An endless toothed belt runs round two pulleys on the side of a robot's telescopic arm. Nothing else takes up its slack, so each pulley's mounting has to.

- Datum: the arm's side face, 42 mm wide, with a fixed 8.2 mm hole for an M8 bolt.
- The pulley turns on ball bearings with a 15 mm bore. Its inner rings reach from 11.9 to 33.1 mm from the face, and a washer under the bolt's head presses on their outer end. The parts that turn stop 0.6 mm short of the rings at each end.
- The pulley's centre must move at least 1.3 mm each way along the belt, and may lie up to 2 mm from the bolt's axis.
- The belt pulls with up to 900 N, 22.5 mm from the face.
- It must be set with an ordinary spanner, with the arm assembled, and must hold its setting.
- 1200 a year.

A slot with a tension screw would need room and more pieces. An eccentric journal does it in one: the bolt hole is 1.5 mm off centre, so turning the piece moves the pulley 1.5 mm each way. Tightening the bolt locks it.

I start from C45 hexagon bar, 22 mm across flats. The first 11.9 mm stays hexagonal. It is the spanner's grip, the shoulder for the inner rings and a broad foot that passes the belt's bending on to the arm. The rest is turned to 14.98 mm for the bearings. That journal is 21.1 mm long, 0.1 mm shorter than the rings, so the washer clamps the rings and not the journal.

The 8.1 mm hole leaves 1.9 mm of wall on the thin side, and there C45 gives more margin than mild steel. The hole is drilled in a jig, because its offset is the whole function.

CAD program (CadQuery, mm):

```python
"""Eccentric. A spanner turns it about its bolt, which moves the pulley up to 1.5 each way along the belt.
z = 0 lies on the arm's side face, and z is the journal's axis; the bolt's axis is at x = 1.5."""

import math
import cadquery as cq

STAGE_W = 46
LOOP_Y = 45.5
LOOP_W = 15
ECCENTRIC, ECCENTRIC_D, ECCENTRIC_HEX, HUB_HALF = 1.5, 15, 22, LOOP_W / 2 + 3.1  # each pulley turns on an eccentric
JOURNAL_D, JOURNAL_L = ECCENTRIC_D - 0.02, 2 * HUB_HALF - 0.1
LEAD_IN = 0.5

shoulder = LOOP_Y - HUB_HALF - STAGE_W / 2

eccentric = (
    cq.Workplane("XY")
    .polygon(6, 2 * ECCENTRIC_HEX / math.sqrt(3))
    .extrude(shoulder)
    .faces(">Z")
    .workplane(origin=(0, 0, 0))
    .circle(JOURNAL_D / 2)
    .extrude(JOURNAL_L)
    .faces(">Z")
    .edges()
    .chamfer(LEAD_IN)
    .faces(">Z")
    .workplane(origin=(ECCENTRIC, 0, 0))
    .hole(8.1)
)

result = eccentric
```
